- Job: hold up one end of a cross tube that spans the sheet slot at the rear of a laser cutter, and keep spilt cooling water away from cable holes in the deck.
- Datum: deck's top face, and the rear panel's inner face.
- Cross tube: 40 x 40 x 2 mm, its end square against this part, axis 66 mm above the deck and 108.5 mm ahead of the panel.
- A drip tray lies on the tube's top, 86 mm up. It reaches from 31.5 to 128.5 mm ahead of the panel and needs support across that depth.
- The deck is 5 mm steel. Water may run along it as far as the rear panel.
- A switch lead runs inside the tube and must come out here.
- Load: about 100 N downward.
- Room: a partition stands 130 mm ahead of the panel, its lower edge 2 mm above the deck; outward from the tube's end there are 18 mm.
- 600 a year.

The load is small: 100 N on a 97 x 5 mm section is 0.2 MPa. Stiffness, welding and water decide the shape. I laser-cut it flat from 5 mm S235, the deck's own thickness, so the two weld together evenly.

The upright is 97 mm wide and 86 mm high, so tube and tray both land on it. At the foot the plate runs on to the rear panel as a strip 30 mm high. That strip is the dam: without it, water could pass behind the upright to the cable holes. The leg alone does not keep water off them at the front: the upright ends about 2 mm short of the partition, which itself hangs 2 mm above the deck, so water can run round that edge. I therefore ask the deck's designer to have each cable hole in the deck sealed round its cables, once the deck is welded and coated and the cables are in. The rubber grommets in these holes are 9 mm long with a 26 mm bore, which leaves 11.5 mm all round a 3 mm lead, and silicone alone would sag through. So foam fills the lower 4 mm of the bore and neutral-cure silicone the upper 5 mm, with a bead of it between the grommet's rim and the deck. A 6 mm radius eases the corner between strip and upright.

A 24 mm hole on the tube's axis lets the lead out. It lies inside the tube's 36 mm bore, so the tube's whole rim still meets solid plate for the weld. The part has no bends, so the same blank serves both ends.

CAD program (build123d, mm):

```python
"""Bridge leg."""

import math
from functools import cache
from build123d import *

DEPTH = 1370
DECK_Z = 560
T = 1.5
TUBE = 40
BRIDGE_Y = 1260
BRIDGE_Z = 606
BRIDGE_LEG_T = 5
DRIP_Y = (BRIDGE_Y - TUBE / 2, 1337)
X = Vector(1, 0, 0)
UP = (Align.CENTER, Align.CENTER, Align.MIN)
CUT = Mode.SUBTRACT


def outline(points):
    """A face through the points (u, v), or (u, v, corner radius)."""
    corners, edges = [], []
    for before, here, after in zip([points[-1], *points], points, [*points[1:], points[0]]):
        p = Vector(*here[:2])
        a, b = (Vector(*before[:2]) - p).normalized(), (Vector(*after[:2]) - p).normalized()
        if len(here) == 2:
            corners.append((p, None, p))
        else:
            half = math.radians(a.get_angle(b)) / 2
            run = here[2] / math.tan(half)
            corners.append((p + a * run, p + (a + b).normalized() * (here[2] / math.sin(half) - here[2]), p + b * run))
    for (start, mid, end), (following, _, _) in zip(corners, [*corners[1:], corners[0]]):
        if mid is not None:
            edges.append(Edge.make_three_point_arc(start, mid, end))
        if (following - end).length > 1e-6:
            edges.append(Edge.make_line(end, following))
    face = Face(Wire(edges))
    return face if face.normal_at().Z > 0 else -face


def section(face, plane, start, end, mode=Mode.ADD):
    """Extrudes a face on Plane.XY, YZ or XZ from start to end, along z, x or y."""
    way = Vector(*(abs(v) for v in plane.z_dir))
    extrude(Pos(way * start) * (plane * face), end - start, dir=way, mode=mode)


def facing(points, way):
    """Places at the points, with their z along way."""
    return [Plane(p, z_dir=way).location for p in points]


def rod(points, way, d, length, mode=Mode.ADD):
    with Locations(*facing(points, way)):
        Cylinder(d / 2, length, align=UP, mode=mode)


def drill(points, way, d, depth):
    """Plain holes, or through threads at their major diameter."""
    rod(points, way, d, depth, CUT)


def about(middle, size):
    return middle - size / 2, middle + size / 2


@cache
def make_bridge_leg():
    """Runs back to the rear panel, and so stops spilt water from passing behind it to the cable holes.

    Water can still run round its front edge, so the deck's cable holes must be sealed round their cables.
    y runs back from the machine's front and z up from the floor: the deck's top is z = 560, the rear panel's inner face y = 1368.5.
    """
    (front, back), top, dam = DRIP_Y, BRIDGE_Z + TUBE, DECK_Z + 30
    with BuildPart() as leg:
        section(outline([(front, DECK_Z), (DEPTH - T, DECK_Z), (DEPTH - T, dam), (back, dam, 6), (back, top), (front, top)]), Plane.YZ, *about(0, BRIDGE_LEG_T))
        drill([(-BRIDGE_LEG_T / 2, BRIDGE_Y, BRIDGE_Z + TUBE / 2)], X, 24, BRIDGE_LEG_T)  # the flow switch's lead runs through the bridge
    return leg.part


result = make_bridge_leg()
```
